- Closes the back of a motorised prosthetic hand over its circuit boards, and carries the programme key. It gets knocks, rain and sweat.
- From the wrist axis at the palm's foot (x across, y to the back, z to the knuckles, mm):
  - Meets the palm's skin at y 0, up to z 66.5. The outline there is 44 wide at z 0, 60 at z 13 and 71 to 73 from z 33 up.
  - Foot goes round a 40.6 diameter spigot, 1.5 high.
  - Top lies over the knuckle bar's spigot, which stands 1.7 inside the outline, and behind the knuckle blocks, whose heels reach y 15, up to z 75.
  - Frame has M2 threads at (±14.2, 27.7) on face y 10.5, and at (±15.4, 51.6) on face y 15.
  - Boards and plugs reach about y 14. At the lower threads the boards leave a gap from z 25 to 30.2.
- Key: self-adhesive, oval, 14 x 22 x 0.9, centred at z 42; its lead leaves 5.5 below centre, with a plug that needs a 5.5 hole.
- A beeper at x -11.2, z 11.6 must be heard.
- 500 a year.

A thin, curved cover with bosses inside suits injection moulding, and PC-ABS takes knocks well. I keep the wall at 1.5 mm, except where it faces the knuckle bar's spigot. There it would leave 0.2 mm behind the spigot's lower part. Higher up the shell leans in, and behind the middle finger only 0.1 mm would be left at z 66. At both rounded corners the wall would grow to about 1.9 mm and leave less than 0.1 mm. A moulded shell can bind at all three places, so from z 53.8 to 67 its inside is cut back by 0.2 mm. That leaves a wall of 1.3 mm at the thinnest, and gaps of 0.4 mm, 0.3 mm and over 0.2 mm. The same cut trims the tops of the upper bosses, which would otherwise touch the bar's underside at z 54.

The top edge stands no higher than z 77.5, which is 2.5 mm above the blocks' heels. Carried on to z 81 and cut off at y 14, the shell would be only 0.8 mm thick there, with a knife edge near x 29, where it can chip and scratch. At z 77.5 the back still has its whole wall; below that the cut crosses the wall steeply and leaves no thin edge.

Four bosses, 4.6 mm across at the tip, reach in to the frame's two levels, so the screws clamp on solid plastic and don't bend the skin. Their heads are countersunk below the surface, where they can't catch on a sleeve.

The key sits in an oval recess with 0.15 mm of play all round and its floor at y 17.7, about as deep as the key is thick. The floor is 1.3 mm, with a 5.5 mm hole for the plug. Three 1.5 mm holes let the beeper out. Left open, they would also let rain and sweat in to the boards, so a self-adhesive waterproof acoustic membrane, 12 x 6 mm, is stuck behind them before the shell is fitted. It has a rim of over 2 mm round the holes, and dulls the beeper only a little.

The holes for screws, sound and the key's lead point along y and taper that way, so pins in the cavity form them and the mould needs no slides for them. At 500 a year that keeps the tool simple.

CAD program (CadQuery, mm):

```python
"""Back shell."""

import math
import cadquery as cq

# rows across the body: z, x from, x to, y from, y to, squareness of the back (2 an ellipse, 6 nearly square)
PALM = [(0, -22, 22.4, -22, 22, 2), (6, -24.4, 27.4, -21.3, 21.3, 2.4), (13, -28.9, 31.6, -20.7, 20.3, 3.1),
        (22, -32.3, 35.4, -20.4, 19.4, 4), (33, -34.5, 36.5, -20.1, 18.8, 4.4), (44, -35.4, 36.5, -18.8, 18.6, 4.5),
        (56.5, -35.5, 36.5, -17, 18.5, 4.5)]
CROWN = [(66, -36.3, 36.5, -17, 18.4, 4.5), (74, -36.5, 36.2, -17, 17.4, 4.5), (84, -35.5, 34.5, -17, 13.5, 4.2)]
SKIN = 1.5
SHELL_EDGE = [(0, 66.5), (28, 88.5)]
SHELL_TOP = [(-40, 74.5), (-19, 77.5), (40, 77.5)]   # any higher, the edge gets thin
BAR_ROOM = (0.2, 53.8, 67)         # the inside is cut back so far, from z to z, to clear the knuckle bar's spigot
LOW_SCREWS, HIGH_SCREWS = ([(-x, z), (x, z)] for x, z in ((14.2, 27.7), (15.4, 51.6)))   # of the back shell
BEEPER_AT = (-11.2, 11.6)
SHELL_SCREW_Y, SHELL_BOSS_D = 18.2, 4.6
SOUND_HOLES, SOUND_D = [(BEEPER_AT[0] + 2.8 * k, BEEPER_AT[1]) for k in (-1, 0, 1)], 1.5
KEY_Z, KEY_SIZE, KEY_FLOOR, KEY_LEAD_Z, KEY_HOLE = 42, (7, 11), 17.7, 36.5, 5.5   # the key's plug passes the hole
FOOT_Z = 1.5
WEB_BACK = 10.5
LEDGE_Y = 15
SPIGOT_D = 40.6
SCREW_CLEAR = 2.2
SHELL_SEATS = [(x, y, z) for y, screws in ((WEB_BACK, LOW_SCREWS), (LEDGE_Y, HIGH_SCREWS)) for x, z in screws]


def cone(at, d0, d1, length):
    """A cone along y."""
    return cq.Solid.makeCone(d0 / 2, d1 / 2, length, cq.Vector(*at), cq.Vector(0, 1, 0))


def section(z, x0, x1, y1, n, mid):
    """The back half of the outline at z, closed by a line at y = mid. It leans in from mid, for draft."""
    x, half, high = (x0 + x1) / 2, (x1 - x0) / 2, y1 - mid
    lean = min(0.02 * abs(high), 0.6 * half)
    turns = [k * math.pi / 400 for k in range(401)]
    rise = [abs(math.sin(t)) ** (2 / n) if 0 < k < 400 else 0 for k, t in enumerate(turns)]
    fine = [cq.Vector(x + (half - lean * r) * math.copysign(abs(math.cos(t)) ** (2 / n), math.cos(t)), mid + high * r, z)
            for t, r in zip(turns, rise)]
    run = [0]
    for a, b in zip(fine, fine[1:]):
        run.append(run[-1] + (b - a).Length)
    points, i = [fine[0]], 0
    for k in range(1, 12):
        s = run[-1] * k / 12
        while run[i + 1] <= s:
            i += 1
        points.append(fine[i] + (fine[i + 1] - fine[i]) * ((s - run[i]) / (run[i + 1] - run[i])))
    points.append(fine[-1])
    ways = [cq.Vector(-lean, way * high, 0).normalized() * (run[-1] / 12) for way in (1, -1)]
    curve = cq.Edge.makeSpline(points, tangents=ways, parameters=list(range(13)), scale=False)
    seam = cq.Edge.makeLine(cq.Vector(x0, mid, z), cq.Vector(x1, mid, z))
    return cq.Wire.assembleEdges([curve, seam])


def even(rows, count=24):
    """Rows at even steps, on curves that pass through the given ones and never overshoot them."""
    steps = [math.hypot(b[0] - a[0], max(abs(v - u) for u, v in zip(a[1:5], b[1:5]))) for a, b in zip(rows, rows[1:])]
    rates = [[(v - u) / h for u, v in zip(a, b)] for a, b, h in zip(rows, rows[1:], steps)]
    slopes = [rates[0], *([2 * p * q / (p + q) if p * q > 0 else 0 for p, q in zip(a, b)] for a, b in zip(rates, rates[1:])), rates[-1]]
    out = []
    for i in range(count):
        s, k = i * sum(steps) / (count - 1), 0
        while k < len(steps) - 1 and s > steps[k]:
            s, k = s - steps[k], k + 1
        t, h = s / steps[k], steps[k]
        out.append([(1 + 2 * t) * (1 - t) ** 2 * a + t * (1 - t) ** 2 * h * p + t * t * (3 - 2 * t) * b + t * t * (t - 1) * h * q
                    for a, b, p, q in zip(rows[k], rows[k + 1], slopes[k], slopes[k + 1])])
    return out


def laid(rows, wall=0):
    """The rows of a body, or of the room inside its wall, which runs past an open end."""
    near = [(rows[max(k - 1, 0)], rows[min(k + 1, len(rows) - 1)]) for k in range(len(rows))]
    rows = [(r[0], *(r[i] + wall * math.hypot(1, (b[i] - a[i]) / (b[0] - a[0])) * (1 if i % 2 else -1) for i in range(1, 5)), r[5])
            for r, (a, b) in zip(rows, near)]
    if wall:
        rows[0] = (rows[0][0] - 0.3, *rows[0][1:])
        rows[-1] = (rows[-1][0] + 0.3, *rows[-1][1:])
    return even(rows)


def shell_body(wall=0):
    """A smooth solid along z through the rows, only the back; a room then reaches past the seam."""
    mid = -1 if wall else 0
    wires = [section(z, x0, x1, y1, n, mid) for z, x0, x1, _, y1, n in laid(PALM + CROWN, wall)]
    return cq.Workplane(obj=cq.Solid.makeLoft(wires))


def bar_room():
    """The room for the knuckle bar's spigot."""
    more, z0, z1 = BAR_ROOM
    block = cq.Workplane("XY", origin=(0, 10, z0)).box(80, 30, z1 - z0, centered=(True, True, False))
    return shell_body(SKIN - more).intersect(block)


def shell_inside():
    """Screw bosses, and the floor under the key."""
    bosses = [cone((x, y, z), SHELL_BOSS_D, SHELL_BOSS_D + 0.3, SHELL_SCREW_Y - 0.4 - y) for x, y, z in SHELL_SEATS]
    floor = (
        cq.Workplane("XZ", origin=(0, KEY_FLOOR - 1.3, KEY_Z))
        .ellipse(KEY_SIZE[0] + 0.6, KEY_SIZE[1] + 0.6)
        .workplane(offset=-1.3)
        .ellipse(KEY_SIZE[0] + 1.2, KEY_SIZE[1] + 1.2)
        .loft(combine=False)
    )
    return [*bosses, floor]


def shell_outside():
    """Countersunk holes, the beeper's holes, the key's recess and the hole for its lead. A membrane is stuck behind the beeper's holes."""
    tools = []
    for x, y, z in SHELL_SEATS:
        tools += [
            cone((x, y, z), SCREW_CLEAR, SCREW_CLEAR + 0.2, 10),
            cone((x, SHELL_SCREW_Y - 1.24, z), 2, 4.6, 1.3),
            cone((x, SHELL_SCREW_Y + 0.06, z), 4.6, 4.8, 3),
        ]
    tools += [cone((x, LEDGE_Y + 1, z), SOUND_D, SOUND_D + 0.15, 6) for x, z in SOUND_HOLES]
    recess = (
        cq.Workplane("XZ", origin=(0, KEY_FLOOR, KEY_Z))
        .ellipse(KEY_SIZE[0] + 0.15, KEY_SIZE[1] + 0.15)
        .extrude(KEY_FLOOR - 25)
    )
    return [*tools, recess, cone((0, KEY_FLOOR - 1.3, KEY_LEAD_Z), KEY_HOLE, KEY_HOLE + 0.1, 2)]


def make_back_shell():
    above_edge = (
        cq.Workplane("YZ")
        .polyline([*SHELL_EDGE, (-5, SHELL_EDGE[-1][1]), (-5, SHELL_EDGE[0][1] - 4)])
        .close()
        .extrude(60, both=True)
    )
    bend_x, bend_z = SHELL_TOP[1]
    above_top = (
        cq.Workplane("XZ", origin=(0, 25, 0))
        .polyline([*SHELL_TOP, (40, 95), (-40, 95)])
        .close()
        .extrude(30)
        .edges(cq.selectors.NearestToPointSelector((bend_x, 10, bend_z)))
        .fillet(40)
    )
    part = shell_body().cut(shell_body(SKIN)).cut(above_edge).cut(above_top)
    for piece in shell_inside():
        part = part.union(piece)
    part = part.cut(bar_room())
    for tool in shell_outside():
        part = part.cut(tool)
    spigot = cq.Workplane("XY", origin=(0, 0, -1)).circle((SPIGOT_D + 0.1) / 2).extrude(FOOT_Z + 1.1)
    return part.cut(spigot)


result = make_back_shell()
```
